Two of these skirts, one at each end, close the lower body of a driverless vehicle and meet at the wheel axle. The body is 620 mm wide and 940 mm long, its ends bowed to a 580 mm radius with 35 mm corners; the cover above starts 121 mm over the floor. The base plate's underside is 30 mm up, with M5 threads 291 mm off the middle, 160 and 320 mm from the axle. The wheels' outer faces are 285 mm off the middle. A laser scanner on the centreline, 412 mm from the axle, needs a free view of about 180° between 53 and 78 mm height. Snap-in sensors need holes of 32 × 18 mm at the end's middle, 97 mm up, and 34 × 44 mm on the flank that is on the left when one faces that end, 205 mm from the axle and 80 mm up. Carts will knock it. A floor and a roof of 1.5 mm sheet are welded in behind the scanner's opening, along its lower and its upper edge. 300 a year.

Knocks call for metal, and the shape has a single curvature, so 1.5 mm S235 sheet does it: laser cut flat, flanges bent, then bow and corners rolled. No forming tool is needed.

The skirt reaches from 28.5 to 120 mm, which leaves a 1 mm joint to the cover. Each flank has a flange turned in under the base plate, with two holes for M5 screws. The flange is 28 mm wide. Over the 130 mm next to the axle it narrows to 20 mm, because the full width would reach 282 mm and touch the tyre; so 5 mm remain.

The scanner's slot spans 25.5° of the bow to each side. It ends 413 mm from the axle, practically level with the scanner, and that opens the half circle. The slot is 25 mm high. Under it remains a strip only 24.5 mm high and some 516 mm long, which a knock would bend if it stood alone; the floor welded along its upper edge stiffens it. Both sensor openings are plain rectangles for snap-in housings.

The model, in CadQuery:

```python
"""Band."""

import math
import cadquery as cq

LENGTH, WIDTH = 940, 620
BOW_R, BOW_ANGLE, CORNER_R = 580, 30, 35
BOW_Y = BOW_R - LENGTH / 2  # each bow's centre lies this far past the middle
BAND_T, BAND_Z, BAND_TOP = 1.5, 28.5, 120
BAND_SCREW_X, BAND_SCREW_Y = 291, (160, 320)
GROOVE_Z = 53
GROOVE_TOP = 78
GROOVE_ANGLE = 25.5
RANGER_Z = 97
RANGER_HOLE = (32, 18)
SONAR_Y = 205
SONAR_Z = 80
SONAR_HOLE = (34, 44)
BASE_Z = 30
CLEAR = {3: 3.4, 4: 4.5, 5: 5.5, 6: 6.6, 8: 9, 10: 11}


def polar(r, angle, center=(0, 0)):
    a = math.radians(angle)
    return center[0] + r * math.cos(a), center[1] + r * math.sin(a)


def block(xs, ys, zs):
    """A box between two values on each axis."""
    size = [abs(s[1] - s[0]) for s in (xs, ys, zs)]
    return cq.Workplane("XY").box(*size).translate(tuple(sum(s) / 2 for s in (xs, ys, zs)))


def body_end(inset, y):
    """The front half of the body, with its corners and its bow rounded."""
    slope = math.radians(BOW_ANGLE)
    knee = BOW_R / math.cos(slope) - BOW_Y - WIDTH / 2 * math.tan(slope)
    run = CORNER_R * math.tan(math.radians(90 - BOW_ANGLE) / 2)
    corner = (CORNER_R - WIDTH / 2, run - knee)
    end = 270 - BOW_ANGLE
    start, mid, stop = [polar(CORNER_R - inset, a, corner) for a in (180, (180 + end) / 2, end)]
    bow = polar(BOW_R - inset, end, (0, BOW_Y))
    return (
        cq.Workplane("XY", origin=(0, 0, BAND_Z))
        .moveTo(inset - WIDTH / 2, -y)
        .lineTo(*start)
        .threePointArc(mid, stop)
        .lineTo(*bow)
        .threePointArc((0, inset - LENGTH / 2), (-bow[0], bow[1]))
        .lineTo(-stop[0], stop[1])
        .threePointArc((-mid[0], mid[1]), (-start[0], start[1]))
        .lineTo(WIDTH / 2 - inset, -y)
        .close()
        .extrude(BAND_TOP - BAND_Z)
    )


def sector(r0, r1, angle, z, height):
    """Part of a ring about the front bow's centre."""
    inner, outer = [[polar(r, a - 90) for a in (-angle, 0, angle)] for r in (r0, r1)]
    return (
        cq.Workplane("XY", origin=(0, BOW_Y, z))
        .moveTo(*outer[0])
        .threePointArc(outer[1], outer[2])
        .lineTo(*inner[2])
        .threePointArc(inner[1], inner[0])
        .close()
        .extrude(height)
    )


x, near, step, far = WIDTH / 2, 0.5, BAND_SCREW_Y[0] - 30, BAND_SCREW_Y[1] + 20

band = body_end(0, near).cut(body_end(BAND_T, near))
band = band.cut(block((-x - 1, x + 1), (-far - 2, 0), (BAND_Z, BAND_Z + 4)))

# flanges under the base plate
flange = (
    cq.Workplane("XZ", origin=(0, -near, 0))
    .moveTo(x - 28, BAND_Z)
    .lineTo(x - 2 * BAND_T, BAND_Z)
    .tangentArcPoint((x, BAND_Z + 2 * BAND_T), relative=False)
    .lineTo(x, BAND_Z + 10)
    .lineTo(x - BAND_T, BAND_Z + 10)
    .lineTo(x - BAND_T, BAND_Z + 2 * BAND_T)
    .tangentArcPoint((x - 2 * BAND_T, BAND_Z + BAND_T), relative=False)
    .lineTo(x - 28, BAND_Z + BAND_T)
    .close()
    .extrude(far - near)
)
band = band.union(flange).union(flange.mirror("YZ"))
band = band.cut(block((20 - x, x - 20), (-step, 0), (BAND_Z, BASE_Z)))  # clear of the wheels

screws = (
    cq.Workplane("XY", origin=(0, 0, BAND_Z))
    .pushPoints([(s * BAND_SCREW_X, -y) for s in (1, -1) for y in BAND_SCREW_Y])
    .circle(CLEAR[5] / 2)
    .extrude(BASE_Z - BAND_Z)
)
band = band.cut(screws)

band = band.cut(sector(BOW_R - 5, BOW_R + 5, GROOVE_ANGLE, GROOVE_Z, GROOVE_TOP - GROOVE_Z))

ranger = cq.Workplane("XY").box(RANGER_HOLE[0], 10, RANGER_HOLE[1]).translate((0, -LENGTH / 2, RANGER_Z))
sonar = cq.Workplane("XY").box(10, *SONAR_HOLE).translate((-WIDTH / 2, -SONAR_Y, SONAR_Z))
band = band.cut(ranger).cut(sonar)

result = band
```
